Over the pipe in a hinged vise stands an arch that holds the clamping screw (Tr22x3, 10 kN upward) and swings aside so that pipe up to 60.3 mm can be laid in. From the screw's axis and the hinge pin's height: tongues 9.7 mm thick with 11 mm end radius stand 51 mm out each side, the right taking the 10 mm hinge pin, the left only locating the free foot, which rests on a saddle 16.3 mm from the tongue's centre; a 10.5 mm thick hook hangs on a 10 mm pin 59 mm to the left and 47.5 mm up. A jaw 61.4 mm wide travels 73.5 mm below the screw, must be guided against 3.3 kN sideways at 39.5 mm up, and hangs in a crosshead whose 14 mm channels reach 35 mm out and whose top must stop at 86.5 mm; 5,000 a year, outdoors.

The arch bends under the screw and again under the side force. I estimate a peak near 330 MPa with both, still to be tested, so it is EN-GJS-600-3 ductile iron with 370 MPa proof stress; common grey iron would break. It is sand cast and painted, parted on its middle plane, as an I-section: a 21 mm rim and a 4.5 mm web.

The boss is 36 mm across and 35 mm long, with 29 mm of full thread between coned mouths, and its underside is the crosshead's stop. Two guides are milled to 13.6 mm thick and 62 mm apart. That leaves 0.2 mm a side in the channels and 0.3 mm a side at the jaw. Their feet are rounded to swing past the largest pipe. Slots of 10 mm for the tongues and 12 mm for the hook have floors of 40 mm radius, so a disc cutter can make them. The free foot is milled round to 16.3 mm.

CAD program (FreeCAD, mm):

```python
"""Yoke; X and Y start at the screw's axis, and Z at the bench, 74.5 below the middle of the hinge pin."""

import math
import FreeCAD as App
import Part
from FreeCAD import Vector

DRAFT = 2
STOCK = 1.5
PITCH = 3
THREAD_ANGLE = 30
NUT_BORE = 19
NUT_ROOT = 22.5
ROOT_FLAT = 1.04
THREAD_FROM = 100
SCREW_TOP = 248
THREAD_CHAMFER = 2
NUT_START = THREAD_FROM + 18.5 * PITCH  # the yoke's groove lies half a pitch off the screw's
HINGE_X, HINGE_Z, HOOK_X, HOOK_Z, PIVOT_HOLE = 51, 74.5, -59, 122, 10.2
FORK_W = 10
CUTTER_R = 40  # of the side cutter that leaves the saddles and the floors of the forks
YOKE_T, WEB_T = 21, 4.5
THROAT, GUIDE_T, GUIDE_OUT, GUIDE_FOOT, GUIDE_RUNOUT = 62, 13.6, 35, 68, 2
BOSS_BOTTOM, BOSS_TOP = 161, 196  # the rounded crown is faced flat round the screw
BOSS_MOUTH = 4  # a cone in its underside, where the thread runs out
BOSS_D, BOSS_BLEND = 36, 16  # drawn full, as the ring round the thread carries the whole bend of the arch
CROWN, BOSS = (33, BOSS_TOP + 0.5, 38), [(31.5, 182, 25), (14.5, 191.5, 5), (15.5, BOSS_BOTTOM, 5)]
HINGE_LEG = [CROWN, (49.5, 149, 150), (55.5, 93, 25), (64.5, 79, 14), (64.5, 60.5, 13), (37.5, 59, 12),
             (37.5, 92, 6), (50.5, 95, 4), (44.5, 148, 145), *BOSS]
HOOK_LEG = [CROWN, (52.5, 138.5, 10), (72.5, 134.5, 13), (72.5, 113, 14), (56, 105, 8), (56, 91, 12), (64.5, 78, 14), (64.5, 56.5, 13),
            (37.5, 56.5, 13), (37.5, 90, 3), (50.5, 97, 5), (37.5, 124, 20), (46.5, 142, 14), *BOSS]
GUIDE = [(20.5, BOSS_BOTTOM, 11), (THROAT / 2 - STOCK, 144, 40), (THROAT / 2 - STOCK, GUIDE_FOOT, 2.5),
         (GUIDE_OUT, GUIDE_FOOT, 2.5), (38.5, 143, 45), (26, 170, 15)]
GUIDE_ROOT = [(32, GUIDE_FOOT + 2, 1), (44, GUIDE_FOOT + 2, 1), (44, 87, 1), (32, 87, 1)]  # ties a guide to its foot
WEB = [(22.5, 165, 10), (32.5, 143, 42), (32.5, 85, 2), (44, 85, 2), (53, 92, 4), (47, 148.5, 147), (31, 194, 35)]
GUIDE_SIDE = [(GUIDE_OUT + GUIDE_RUNOUT, GUIDE_FOOT - 10, 0), (GUIDE_OUT + GUIDE_RUNOUT, BOSS_BOTTOM - 2, 16)]
GUIDE_EDGE = [(20, 159, 0), (THROAT / 2, 142, 30), (THROAT / 2, 70.5, 20), (33.5, 65, 0)]  # its foot is rounded to swing past 2 in pipe
FORK_FLOOR, HOOK_FLOOR, HOOK_SLOT_W = (76.5, 62.5), (-87, 119), 12  # centres of the floors; the guides run on past the forks
UPRIGHT_T = 31
SHOULDER = 55.5
SADDLE_X = 40
FOOT_R = CUTTER_R - math.hypot(HINGE_X - SADDLE_X, SHOULDER + CUTTER_R - HINGE_Z)  # the yoke's free foot lands in its saddle


def flipped(corners):
    return [(-x, *rest) for x, *rest in reversed(corners)]


def both_sides(corners):
    return corners + flipped(corners)


def outline(corners, y=0, inset=0):
    """A closed wire through corners (x, z, radius) on the XZ plane at y, moved inwards by inset."""
    up = Vector(0, -1, 0)
    points = [Vector(x, y, z) for x, z, _ in corners]
    following = points[1:] + points[:1]
    side = math.copysign(1, sum(up.dot(a.cross(b)) for a, b in zip(points, following)))
    edges = []
    first = last = None
    for i, (_, _, radius) in enumerate(corners):
        before = (points[i] - points[i - 1]).normalize()
        after = (following[i] - points[i]).normalize()
        turn = math.copysign(1, up.dot(before.cross(after)))
        normal_in, normal_out = up.cross(before) * turn, up.cross(after) * turn
        center = points[i] - before * (radius * math.tan(before.getAngle(after) / 2)) + normal_in * radius
        r = radius - side * turn * inset
        start, end = center - normal_in * r, center - normal_out * r
        if i:
            edges.append(Part.makeLine(last, start))
        else:
            first = start
        if radius:
            middle = center - (normal_in + normal_out).normalize() * r
            edges.append(Part.Arc(start, middle, end).toShape())
            last = end
        else:
            last = start
    edges.append(Part.makeLine(last, first))
    return Part.Wire(edges)


def two_sided(corners, thickness):
    """A cast form that is parted on its middle plane, with draft to both sides."""
    inset = thickness / 2 * math.tan(math.radians(DRAFT))
    sections = [
        outline(corners, -thickness / 2, inset),
        outline(corners),
        outline(corners, thickness / 2, inset),
    ]
    return Part.makeLoft(sections, True, True)


def new_edges(body, *parts):
    """The edges of a body that lie on no edge of the parts it was made from."""
    old = Part.makeCompound([edge for part in parts for edge in part.Edges])
    return [
        edge for edge in body.Edges
        if old.distToShape(Part.Vertex(edge.valueAt((edge.FirstParameter + edge.LastParameter) / 2)))[0] > 1e-3
    ]


def blended(body, form, radius):
    """A cast form run into a body with a fillet."""
    joined = body.fuse(form).removeSplitter()
    return joined.makeFillet(radius, new_edges(joined, body, form))


def thread_groove(root_d, mouth_d, start, turns):
    """A right-hand trapezoidal groove, whose middle passes +X at the height start."""
    mouth = ROOT_FLAT + abs(mouth_d - root_d) * math.tan(math.radians(THREAD_ANGLE / 2))
    profile = Part.makePolygon([
        Vector(root_d / 2, 0, -ROOT_FLAT / 2),
        Vector(mouth_d / 2, 0, -mouth / 2),
        Vector(mouth_d / 2, 0, mouth / 2),
        Vector(root_d / 2, 0, ROOT_FLAT / 2),
        Vector(root_d / 2, 0, -ROOT_FLAT / 2),
    ])
    helix = Part.Wire(Part.makeLongHelix(PITCH, turns * PITCH, root_d / 2, 0).Edges)
    groove = helix.makePipeShell([profile], True, True)
    return groove.translated(Vector(0, 0, start))


def cross_cylinder(x, z, radius, width):
    """A cylinder along Y, centred on the middle plane."""
    return Part.makeCylinder(radius, width, Vector(x, width / 2, z), Vector(0, -1, 0))


def bossed(corners, thickness, boss_d, edge):
    """A cast form of the yoke that swells round the screw."""
    form = two_sided(corners, boss_d + 1)
    slab = Part.makeBox(SCREW_TOP, thickness, SCREW_TOP, Vector(-SCREW_TOP / 2, -thickness / 2, 0))
    plan = Part.makeCylinder(boss_d / 2, SCREW_TOP).fuse(slab).removeSplitter()
    corner_edges = [e for e in plan.Edges if e.BoundBox.ZLength > 1 and abs(e.CenterOfMass.x) < boss_d / 2]
    plan = plan.makeFillet(BOSS_BLEND, corner_edges)
    body = form.common(plan)
    return body.makeFillet(edge, new_edges(body, form, plan))


def yoke_casting():
    rim = bossed(HINGE_LEG + flipped(HOOK_LEG), YOKE_T, BOSS_D, 1.8)
    guide = bossed(both_sides(GUIDE), GUIDE_T + 2 * STOCK, BOSS_D - 3, 1.8)
    web = two_sided(both_sides(WEB), WEB_T)
    yoke = blended(rim, web, 2.5).fuse(blended(guide, web, 1)).removeSplitter()
    for side in (list, flipped):
        yoke = yoke.fuse(two_sided(side(GUIDE_ROOT), GUIDE_T + 2)).removeSplitter()
    return yoke


def make_yoke():
    yoke = yoke_casting()
    for x, z in ((-HINGE_X, HINGE_Z), (HINGE_X, HINGE_Z), (HOOK_X, HOOK_Z)):
        yoke = yoke.cut(cross_cylinder(x, z, PIVOT_HOLE / 2, 2 * UPRIGHT_T))
    # Guides: their sides, then their inner edges
    sides = Part.Face(outline(both_sides(GUIDE_SIDE), -GUIDE_T / 2)).extrude(Vector(0, -YOKE_T, 0))
    sides = sides.makeFillet(GUIDE_RUNOUT, [e for e in sides.Edges if e.BoundBox.YMin > -GUIDE_T / 2 - 1])
    yoke = yoke.cut(sides).cut(sides.mirror(Vector(0, 0, 0), Vector(0, 1, 0)))
    yoke = yoke.cut(Part.Face(outline(both_sides(GUIDE_EDGE), YOKE_T)).extrude(Vector(0, -2 * YOKE_T, 0)))
    # Forks for the tongues and the hook
    for floors, width in ((both_sides([FORK_FLOOR]), FORK_W), ([HOOK_FLOOR], HOOK_SLOT_W)):
        for x, z in floors:
            yoke = yoke.cut(cross_cylinder(x, z, CUTTER_R, width))
    # End of the free foot
    foot_round = cross_cylinder(-HINGE_X, HINGE_Z, FOOT_R, 2 * YOKE_T)
    foot_end = Part.makeBox(2 * FOOT_R, 2 * YOKE_T, FOOT_R,
                            Vector(-HINGE_X - FOOT_R, -YOKE_T, HINGE_Z - 1.5 * FOOT_R))
    yoke = yoke.cut(foot_end.cut(foot_round))
    # Threaded boss
    yoke = yoke.cut(Part.makeBox(SCREW_TOP, SCREW_TOP, SCREW_TOP, Vector(-SCREW_TOP / 2, -SCREW_TOP / 2, BOSS_TOP)))
    bore = Part.Face(Part.makePolygon([
        Vector(0, 0, BOSS_BOTTOM - BOSS_MOUTH / 2),
        Vector(NUT_BORE / 2 + 1.5 * THREAD_CHAMFER, 0, BOSS_BOTTOM - BOSS_MOUTH / 2),
        Vector(NUT_BORE / 2, 0, BOSS_BOTTOM + BOSS_MOUTH),
        Vector(NUT_BORE / 2, 0, BOSS_TOP - THREAD_CHAMFER),
        Vector(NUT_BORE / 2 + 2 * THREAD_CHAMFER, 0, BOSS_TOP + THREAD_CHAMFER),
        Vector(0, 0, BOSS_TOP + THREAD_CHAMFER),
        Vector(0, 0, BOSS_BOTTOM - BOSS_MOUTH / 2),
    ])).revolve(Vector(0, 0, 0), Vector(0, 0, 1), 360)
    # The seam of the bore is turned away from the joints between the turns of the groove
    yoke = yoke.cut(bore.rotated(Vector(0, 0, 0), Vector(0, 0, 1), 180))
    return yoke.cut(thread_groove(NUT_ROOT, NUT_BORE - 1, NUT_START, (BOSS_TOP - BOSS_BOTTOM) // PITCH + 4))


result = make_yoke()
Part.show(result)
```
